- Carries and protects one rear corner of a benchtop instrument.
- Datum: centreline x 0, rear face y 0, bench z 0.
- The case's underside is at z 9. Its side wall stands at about x 148 here and leans out 3.5° upwards.
- The rear wall is cut away for the foot from x 102.5 outwards, up to z 20.5 and 3 to 3.3 mm deep. Above z 13 the cut goes right through into the case, which holds mains and 3 kV parts, so the foot has to fill it.
- A 2.7 mm pilot hole, 11 mm deep, opens downward at x 127, y 24. The screw is 3.5 mm, its head 2.9 mm high on a 9 mm washer 0.8 mm thick.
- Case width limit: x 155.
- Load: 11 kg in all; on an uneven bench two feet share it, 54 N each.
- Must not slip or scratch; wiped with ethanol or bleach.
- 1,500 a year.

Grip and knock protection at one corner call for a soft part, so the foot is moulded in TPE and wraps the corner instead of sitting under it.

- It is 53 × 47 mm at the bench and 20.5 mm high. It fills the cut in the rear wall and stands 5 mm behind the rear face, so it meets a wall before the panel does.
- Underneath it is hollow, 6 mm deep, inside a 5 mm rim. The edge radius of 2.5 mm leaves about 380 mm² on the bench: 54 / 380 = 0.14 MPa.
- A 3 mm plate remains under the case for the screw. Washer and head end 6 − 0.8 − 2.9 = 2.3 mm above the bench.
- Sides lean 4 to 10° to release from the mould.

The model, in build123d:

```python
"""Rear right foot."""

from functools import cache
from math import sqrt
from build123d import *

wall = 3
bottom, seam, top, depth = 9, 73, 139, 282
belly, belly_y, bow_r = 155, 118, 1450
waist_y, nose = 260, 152
upper_lean, lower_lean, end_lean = 1.5, 3.5, 0.6
edge_r = 3.5
reveal = 1.3
foot_in, foot_out, foot_h, foot_r = 102, 155, 20.5, 2.5
foot_in_lean, foot_out_lean, foot_end_lean = 4, 10, 5
rear_foot_y, front_foot_y = (-5, 42), (232, 291)
foot_rim, foot_plate = 5, 3  # hollow underneath
rear_foot_screw, front_foot_screw = (127, 24), (134, 250)
UP = (Align.CENTER, Align.CENTER, Align.MIN)


def half_width(y):
    return belly - bow_r + sqrt(bow_r**2 - (y - belly_y) ** 2)


def plan(inset, rear=0, front=depth):
    """The case's outline at the seam."""
    with BuildSketch() as outline:
        with BuildLine():
            side = ThreePointArc(*[(half_width(y) - inset, y) for y in (rear, belly_y, waist_y)])
            Polyline(side @ 1, (nose - inset, front), (0, front))
            Line((0, rear), side @ 0)
            mirror(about=Plane.YZ)
        make_face()
        fillet(outline.vertices().filter_by_position(Axis.Y, waist_y - 1, waist_y + 1), 30 + inset)
    return outline.sketch


@cache
def hull(way, inset=0, rear=0):
    """The solid of the upper (1) or lower (-1) shell; with an inset, the room in it."""
    start, end, lean = (seam + reveal, top, upper_lean) if way > 0 else (seam, bottom, lower_lean)
    neutral = Plane((0, 0, start), z_dir=(0, 0, way))
    with BuildPart() as body:
        with BuildSketch(Plane.XY.offset(start)):
            add(plan(inset, rear, depth - inset))
        extrude(amount=end - start - way * inset)
        draft([f for f in body.faces() if abs(f.normal_at().X) > 0.5], neutral, lean)
        draft([f for f in body.faces() if abs(f.normal_at().Y) > 0.9], neutral, end_lean)
        crown = lambda: body.faces().sort_by(Axis.Z)[-1 if way > 0 else 0].edges()
        if inset:
            fillet([e for e in crown() if abs(e.center().X) > foot_in], wall / 2)
        else:
            fillet([e for e in body.edges() if e.center().Y > depth - 1 and abs((e % 0.5).Z) > 0.9], edge_r + 1)
            fillet([e for e in crown() if way > 0 or e.center().Y > 1], edge_r)
    return body.part


def bore(z, length, d):
    with Locations((0, 0, z + length / 2)):
        Cylinder(d / 2, abs(length), mode=Mode.SUBTRACT)


@cache
def heel():
    """What the rear feet take out of the lower shell's corners."""
    with BuildPart() as notch:
        with BuildSketch(Plane.YZ.offset(foot_in + 0.5)):
            Polygon((-10, 0), (wall + 0.5, 0), (wall, foot_h), (-10, foot_h), align=None)
        extrude(amount=60)
        mirror(about=Plane.YZ)
    return notch.part


@cache
def make_foot(front, side):
    """A rear foot wraps the corner; a front one ends in a low toe."""
    (y0, y1), screw = (front_foot_y, front_foot_screw) if front else (rear_foot_y, rear_foot_screw)
    middle, size = ((foot_in + foot_out) / 2, (y0 + y1) / 2), (foot_out - foot_in, y1 - y0)
    with BuildPart() as foot:
        with Locations(middle):
            Box(*size, foot_h, align=UP)
        draft(foot.faces().filter_by(Axis.Y), Plane.XY, foot_end_lean)
        draft(foot.faces().sort_by(Axis.X)[0], Plane.XY, foot_in_lean)
        draft(foot.faces().sort_by(Axis.X)[-1], Plane.XY, foot_out_lean)
        fillet(foot.edges(), foot_r)
        if front:
            with BuildSketch(Plane.YZ):
                Polygon((waist_y - 12, foot_h + 1), (depth - 6, bottom), (y1, bottom), (y1, foot_h + 1), align=None)
            extrude(amount=foot_out, mode=Mode.SUBTRACT)
        add(hull(-1) - heel(), mode=Mode.SUBTRACT)
        with BuildSketch():
            with Locations(middle):
                RectangleRounded(size[0] - 2 * foot_rim, size[1] - 2 * foot_rim, foot_r)
        extrude(amount=bottom - foot_plate, taper=foot_end_lean, mode=Mode.SUBTRACT)
        with Locations(screw):
            bore(0, bottom, 3.8)
    return foot.part if side > 0 else foot.part.mirror(Plane.YZ)


result = make_foot(False, 1)
```
